- Seals the joint between a wheel motor's flange and the side wall of a mower's chassis.
- All sizes are about the wheel axle.
- Chassis: a flat land from 48.1 to 55 mm diameter.
- Flange: flat, parallel to the land, with a 47.6 mm spigot that passes through the seal into the chassis.
- Screwed bosses hold the two faces 1.52 mm apart; the seal doesn't set the gap. The bosses begin 29.5 mm from the axis.
- No movement between the faces once they are screwed down.
- Water jets, mud and garden temperatures outside; electronics inside.
- It is slipped over the spigot before the motor goes in. 80,000 a year.

The faces are flat, parallel and held at a fixed distance, so a flat ring does the job. A moulded profile would add a tool and gain nothing. It is cut from EPDM sheet, which stands water and weather, on a steel-rule die.

The thickness sets the squeeze. A 2 mm sheet in a 1.52 mm gap is pressed by 0.48 mm, or 24 %. A 1.5 mm sheet would not touch both faces.

The 48.2 mm bore slips over the spigot with 0.3 mm a side, so the ring hangs in place while the motor goes in. The 55 mm outside ends with the land and stays 2 mm clear of the bosses, which leaves the rubber room to spread. That makes a sealing band 3.4 mm wide.

CAD program (CadQuery, mm):

```python
"""Mount gasket."""

import cadquery as cq

MOUNT_BORE = 48

MOUNT_GASKET = (MOUNT_BORE + 0.2, MOUNT_BORE + 7, 2)  # bore, outside, thickness


def ring(bore, outside, height):
    return cq.Workplane("XY").circle(outside / 2).circle(bore / 2).extrude(height)


result = ring(*MOUNT_GASKET)
```
